Four painted steel tubes, 6 mm in diameter, run side by side over the lid of a hydraulic power unit, where a motor at 1,420 rpm shakes them. They are held at two places, each time between a lower and an upper half. Design these halves; we need 800 a year.

Across the tubes, measured from the lid's middle, the tubes lie at y = 60, 75, 90 and 130 mm, with their axes 12 mm above the lid. A cooler ends at y = 46 mm and the valve manifold begins at 143 mm. The lid is 6 mm thick and has M6 threads right through it at y = 67.5 and 122.5 mm. Their screws are tightened to only 1 N m, with sealant.

Oil drips here, and the hall reaches 35 °C.

One shape serves as lower and upper half: 82 mm long, 11.7 high and 20 wide. The seats' axes lie 12 mm from its back, so a half that lies on the lid holds the tubes at their height. The face stops 0.3 mm short of those axes. The halves therefore stay 0.6 mm apart, and the screws squeeze the tubes and not the faces.

At 1 N m an M6 screw pulls with about 1 / (0.2 x 0.006) = 830 N. Two of them press on 4 x 6 x 20 = 480 mm² of tube, which is 3.5 MPa. Acetal bears that and the oil, and is softer than the painted tubes.

The outline and its four seats are milled in one set-up from 20 mm sheet, with a 5 mm cutter. A laser would leave slanted, melted seats at this thickness, and acetal burns and gives off formaldehyde under it. Only the two 6.6 mm screw holes are left to drill, on edge in a jig. They pass the nearest seats with 1.2 mm of wall. Two halves make 24 mm, so an M6 x 30 screw just fills the lid's thread.

The part in FreeCAD (millimetres):

```python
"""Line clamp. One of two like halves, with its back on y = 0. Here x is the brief's y, and y is the height from the back. As in DIN 3015 they stay a gap apart, so that the screws, at 1 N m, squeeze the tubes."""

import FreeCAD as App
import Part
from FreeCAD import Vector

G18 = (9.73, 0.907)
CLEAR = {3: 3.4, 4: 4.5, 5: 5.5, 6: 6.6, 8: 9, 10: 11, 16: 17}
TANK_TOP = 471
TRAY_T = 3
LID_T = 6
LID_SPACER = (6.4, 12, 2)
LID_Z = TANK_TOP + TRAY_T + LID_SPACER[2] + LID_T
SWITCH_LINE_Y = 130
LINE_STUD = (G18, 6, 14, 12, 28)
LINE_Z = 494
LINE_LANES = [(-276, 60), (-284, 75), (-292, 90)]  # the second of each pair is a tube's y in the brief; the first is not used here
LINE_CLAMP_Y = (54, 136)
LINE_CLAMP_SCREW_Y = (67.5, 122.5)
LINE_CLAMP_T, LINE_CLAMP_H, LINE_CLAMP_GAP = 20, LINE_Z - LID_Z, 0.6
LINE_CLAMP_FACE = LINE_CLAMP_H - LINE_CLAMP_GAP / 2
LINE_CLAMP_SEATS = [(lane, LINE_CLAMP_H) for lane in (*[y for _, y in LINE_LANES], SWITCH_LINE_Y)]

half = Part.makeBox(
    LINE_CLAMP_Y[1] - LINE_CLAMP_Y[0],
    LINE_CLAMP_FACE,
    LINE_CLAMP_T,
    Vector(LINE_CLAMP_Y[0], 0, -LINE_CLAMP_T / 2),
)
for x, y in LINE_CLAMP_SEATS:
    half = half.cut(Part.makeCylinder(LINE_STUD[1] / 2, LINE_CLAMP_T, Vector(x, y, -LINE_CLAMP_T / 2)))
for screw in LINE_CLAMP_SCREW_Y:
    half = half.cut(Part.makeCylinder(CLEAR[6] / 2, LINE_CLAMP_FACE, Vector(screw, 0, 0), Vector(0, 1, 0)))

result = half
Part.show(result)
```
